A dresser's solid-wood top rests on this rail at the rear, and its anti-tip straps are fixed to it.

Positions in mm: x from the middle, y from the case front, z from the floor.

- It joins two posts with inner faces at x = -799.5 and 799.5; 8 mm dowels at y = 425 and 461, z = 865.
- The partition meets it from below at z = 855, with a dowel at x = 0, y = 443.
- The top lies on it at z = 875. Screws of 4.2 mm come up from below at x = -660, -220, 220 and 660, y = 443. The top is held fast at y = 45, and its depth changes by 1.1% with the seasons.
- The 6 thick back is screwed on at y = 478, by 3 mm screws at x = ±150 and ±720.
- Straps at x = -406 and 406, z = 865, by 4.2 mm screws that go 26.5 deep. Together they pull about 25 N steadily, and far more in a jerk.
- Yearly need: 500.

Between its fixed front screws and this rail the top has 398 mm of free width, so it moves 398 x 1.1% = 4.4 mm over the year. Round holes would hold it and could crack it. The four screws therefore run in slots 12 mm long from front to back, which give 3.9 mm each way: enough if the top is fitted near the middle of its range. They are 5 mm wide, so the top can't wander sideways.

The rail is ash, 70 x 20 mm and 1,599 mm long, planed, bored in a jig, slotted on the router and painted. Solid wood gives the strap screws a firm hold; their pilots are 28 mm deep.

End dowels go in 24 mm, as the posts take only 12 mm. The partition's dowel hole is 12 mm deep from below, leaving 8 mm under the top.

CAD program (FreeCAD, mm):

```python
"""Top rear rail."""

import FreeCAD as App
import Part
from FreeCAD import Vector

WIDTH, DEPTH, HEIGHT = 1645, 495, 895
TOP_T = 20
OVERHANG = 5
BOARD, PLY = 18, 6  # stock thicknesses
RAIL_T = 20
RAIL_W = 70
HALF, CASE_D, CASE_TOP = WIDTH / 2 - OVERHANG, DEPTH - OVERHANG, HEIGHT - TOP_T
INSIDE = HALF - BOARD
BACK_Y = CASE_D - 2 * PLY
REAR_RAIL_Y = BACK_Y - RAIL_W
DOWEL_D = 8
SHALLOW = 12
DEEP = 24
REAR_RAIL_YS = [REAR_RAIL_Y + 17, BACK_Y - 17]
HIGH_Z = CASE_TOP - RAIL_T / 2
REAR_LINE = BACK_Y - RAIL_W / 2
TOP_XS, SLOT_L, SLOT_W = [-660, -220, 220, 660], 12, 5
BACK_SCREWS = [(x, HIGH_Z) for x in (-720, -150, 150, 720)]
STRAP_XS = [-406, 406]
PILOT = {3: 2, 3.5: 2.5, 3.9: 2.8, 4: 2.8, 4.2: 3, 4.8: 3.5}


def rail(half, ys, z, dowel_ys, depth):
    """A long rail with two dowel holes in each end."""
    body = Part.makeBox(
        2 * half, ys[1] - ys[0], RAIL_T, Vector(-half, ys[0], z - RAIL_T / 2)
    )
    dowels = [
        Part.makeCylinder(DOWEL_D / 2, depth, Vector(s * half, y, z), Vector(-s, 0, 0))
        for s in (-1, 1)
        for y in dowel_ys
    ]
    return body.cut(dowels)


def slot(x, y, z):
    """A slot along Y, cut down through the rail from z."""
    r = SLOT_W / 2
    h = SLOT_L / 2 - r
    a, b = Vector(x + r, y - h, z), Vector(x + r, y + h, z)
    c, d = Vector(x - r, y + h, z), Vector(x - r, y - h, z)
    outline = Part.Wire(
        [
            Part.LineSegment(a, b).toShape(),
            Part.Arc(b, Vector(x, y + h + r, z), c).toShape(),
            Part.LineSegment(c, d).toShape(),
            Part.Arc(d, Vector(x, y - h - r, z), a).toShape(),
        ]
    )
    return Part.Face(outline).extrude(Vector(0, 0, -RAIL_T))


def back_hole(x, z, diameter, depth):
    """A screw hole going forward from the back edge."""
    return Part.makeCylinder(
        diameter / 2, depth, Vector(x, BACK_Y, z), Vector(0, -1, 0)
    )


# its slots let the top swell and shrink
part = rail(INSIDE, (REAR_RAIL_Y, BACK_Y), HIGH_Z, REAR_RAIL_YS, DEEP)
slots = [slot(x, REAR_LINE, CASE_TOP) for x in TOP_XS]
dowel = Part.makeCylinder(
    DOWEL_D / 2, SHALLOW, Vector(0, REAR_LINE, CASE_TOP - RAIL_T)
)
back_screws = [back_hole(x, z, PILOT[3], 16) for x, z in BACK_SCREWS]
strap_screws = [back_hole(x, HIGH_Z, PILOT[4.2], 28) for x in STRAP_XS]

result = part.cut(slots + [dowel] + back_screws + strap_screws)
Part.show(result)
```
